This is the operator's side of a welded box that holds a spindle; 30 are needed a year. Measure y forward from the box's front face and z up from the spindle line. The wall meets the front wall's back at y = -20, the foot at z = -402 and the lid's underside at z = 194. The back sheet's outer face is at y = -480 and ends at z = -153. From there an 8 mm door leans forward at 22.5 degrees, its outer face starting at that same edge, and it covers the wall's edge. A button panel 216 mm wide and 172 mm high hangs outside, centred on y = -165 with its top at z = 210. Its 12 mm cable bundle enters at z = 120. The spindle pushes backward with 5.9 kN.

The wall works as an upright web between spindle and foot. Two such walls share 5,900 x 0.402 = 2.4 kN m. At 12 mm thick and 460 mm deep they see about 3 MPa, so threads and welding decide the thickness rather than strength.

It is laser-cut from S235 plate. The rear edge follows the door's slope, set in by the door's 8 mm, which makes a small step of 8.7 mm at z = -153. The door then closes flush with the back sheet.

Four M6 holes carry the panel, at y = -235 and -95 and z = 78 and 170. The 12 mm plate gives them two diameters of thread, so no nuts are needed inside the box. A 30 mm hole at y = -165, z = 120 leaves room for a grommet round the bundle. The threads are tapped after welding.

CAD program (build123d, mm):

```python
"""Near panel wall."""

import math
from functools import cache
from build123d import *

LEFT = (-1, 0, 0)
RIGHT = (1, 0, 0)
PLATE = 20


def grid(xs, ys, zs):
    return [(x, y, z) for x in xs for y in ys for z in zs]


def both(size, about=0):
    return about - size, about + size


AXIS_Z = 940
BEAM = 150
BEAM_Z = 116
BEAM_TOP = BEAM_Z + BEAM
PAD_H = 12
PAD_TOP = BEAM_TOP + PAD_H
BLOCK_H = 40
DECK_Z = PAD_TOP + BLOCK_H
DECK_TOP = DECK_Z + PLATE
RISER_BAR = (40, 120)
RISER_TOP = DECK_TOP + RISER_BAR[1]
SLIDE_Z = RISER_TOP + BLOCK_H
SLIDE_TOP = SLIDE_Z + PLATE
HEAD_DEPTH = 480
HEAD_TOP = 210
HEAD_KNEE = -153
SLOPE = 22.5
HEAD_WALL, HEAD_LID, DOOR_T = 12, 16, 8
NEAR_FOOT = SLIDE_TOP + PLATE - AXIS_Z
CABLE_HOLE = 30
PANELS = {"near": (172, 93, 186, 12), "far": (312, 72, 232, 165)}
PANEL_Y = -165


def drums(points, way, d, length, mode=Mode.ADD):
    """Cylinders that start at the points and run along way."""
    with Locations(*[Plane(p, z_dir=way).location for p in points]):
        Cylinder(d / 2, length, align=(Align.CENTER, Align.CENTER, Align.MIN), mode=mode)


def drilled(points, face, d, depth):
    """Holes in the face that looks toward face."""
    drums(points, -Vector(face), d, depth, Mode.SUBTRACT)


def moved(points, x=0, y=0, z=0):
    return [(p[0] + x, p[1] + y, p[2] + z) for p in points]


def outline(points, plane=Plane.XY, radius=0):
    with BuildSketch(plane) as sketch:
        Polygon(*points, align=None)
        if radius:
            fillet(sketch.vertices(), radius)
    return sketch.sketch


LID_Z = HEAD_TOP - HEAD_LID


def head_side(foot):
    slope = math.radians(SLOPE)
    seat = DOOR_T / math.cos(slope) - HEAD_DEPTH
    points = [(-PLATE, foot), (-PLATE, LID_Z), (seat + (LID_Z - HEAD_KNEE) * math.tan(slope), LID_Z), (seat, HEAD_KNEE), (-HEAD_DEPTH, HEAD_KNEE), (-HEAD_DEPTH, foot)]
    extrude(outline(points, Plane.YZ), amount=HEAD_WALL, dir=RIGHT)


def panel_screws(end):
    return grid([0], both(70), (-40, 40 - PANELS[end][0]))


PANEL_INLET = (0, 0, -90)


def panel_seat(end):
    drilled(moved(panel_screws(end), y=PANEL_Y, z=HEAD_TOP), LEFT, 6, HEAD_WALL)
    drilled(moved([PANEL_INLET], y=PANEL_Y, z=HEAD_TOP), LEFT, CABLE_HOLE, HEAD_WALL)


@cache
def make_near_panel_wall():
    with BuildPart() as wall:
        head_side(NEAR_FOOT)
        panel_seat("near")
    return wall.part


result = make_near_panel_wall()
```
